Someone lifts a 12 kg battery pack out of the robot by one handle in its top. Design the top, which must come off for service.

The case is sheet steel, 165 x 241 outside and 162 x 238 inside. Its end walls, the short ones, each have two 3.6 mm holes for M3 screws, 35 either side of the middle and 15 below the rim. The pack may stand 3 mm above that rim.

The handle is a bought one, sunk into the top: its dish is 52 x 88 with 10 mm corners and 7 deep, the long way along the pack, under a flange with M3 screws at +-28 across and +-47 along.

A latch pin enters one end wall through a slot whose upper edge is 23 below the rim; keep clear of it. Allow for a jerk of three times the weight. 300 a year.

The lid carries the whole pack, so it is thicker than a cover would need to be: 3 mm DC01, laser cut. The handle's M3 screws get six turns of thread in it without nuts.

Both ends are bent down into flanges that slip inside the end walls with 0.25 mm of play. They reach 22 mm below the rim, 1 mm short of the latch's slot. Each has two M3 threads behind the wall's holes. The screws work in shear: three times 12 kg is 353 N, about 90 N for each of the four.

The top is 165 mm wide and rests on the long walls' rims, so pressing on the pack doesn't load the screws. The flanges are narrower, 158.5 mm, to pass between those walls.

The handle's opening is 52.6 x 88.6 mm with 10 mm corners, 0.3 mm clear all round. Its flange covers the cut edge.

The part in OpenSCAD (millimetres):

```openscad
// Pack lid, in its place on the pack: z = 0 is the case's underside, and the walls' rim is at z = 220.

$fn = 96;
eps = 0.01;

function corners_of(half_x, half_y, x = 0, y = 0) =
    [for (i = [-1, 1], j = [-1, 1]) [x + i * half_x, y + j * half_y]];

PACK_W = 165;
PACK_L = 241;
PACK_H = 223;
PACK_T = 1.5;
LID_T = 3;
LID_FLANGE = 25;
LID_SCREW_X = 35;
LID_SCREW_Z = 205;
LID_PLAY = 0.25;
DISH_W = 52;
DISH_L = 88;
DISH_R = 10;
HANDLE_SCREWS = corners_of(28, 47);

LID_SCREWS = [[-LID_SCREW_X, LID_SCREW_Z], [LID_SCREW_X, LID_SCREW_Z]];
LID_END = PACK_L / 2 - PACK_T - LID_PLAY;

half = PACK_W / 2 - 2 * PACK_T - LID_PLAY;

// A rectangle standing on low, with its two upper corners rounded.
module arch(half_width, low, high, r) {
    hull() {
        translate([-half_width, low])
            square([2 * half_width, high - r - low]);
        for (i = [-1, 1])
            translate([i * (half_width - r), high - r])
                circle(r);
    }
}

// The section of sheet bent down at both ends; points are (y, z).
module folded() {
    low = PACK_H - LID_FLANGE;
    difference() {
        arch(LID_END, low, PACK_H, 2 * LID_T);
        arch(LID_END - LID_T, low - eps, PACK_H - LID_T, LID_T);
    }
}

module dish_opening() {
    hull()
        for (p = corners_of((DISH_W + 0.6) / 2 - DISH_R, (DISH_L + 0.6) / 2 - DISH_R))
            translate(p)
                circle(DISH_R);
}

module lid() {
    difference() {
        union() {
            rotate([90, 0, 90])
                linear_extrude(2 * half, center = true)
                    folded();
            translate([-PACK_W / 2, -(LID_END - 2 * LID_T), PACK_H - LID_T])
                cube([PACK_W, 2 * LID_END - 4 * LID_T, LID_T]);
        }

        translate([0, 0, PACK_H - LID_T - eps])
            linear_extrude(LID_T + 2 * eps) {
                dish_opening();
                for (p = HANDLE_SCREWS)
                    translate(p)
                        circle(d = 3);
            }

        for (p = LID_SCREWS)
            translate([p[0], 0, p[1]])
                rotate([90, 0, 0])
                    cylinder(d = 3, h = PACK_L, center = true);
    }
}

lid();
```
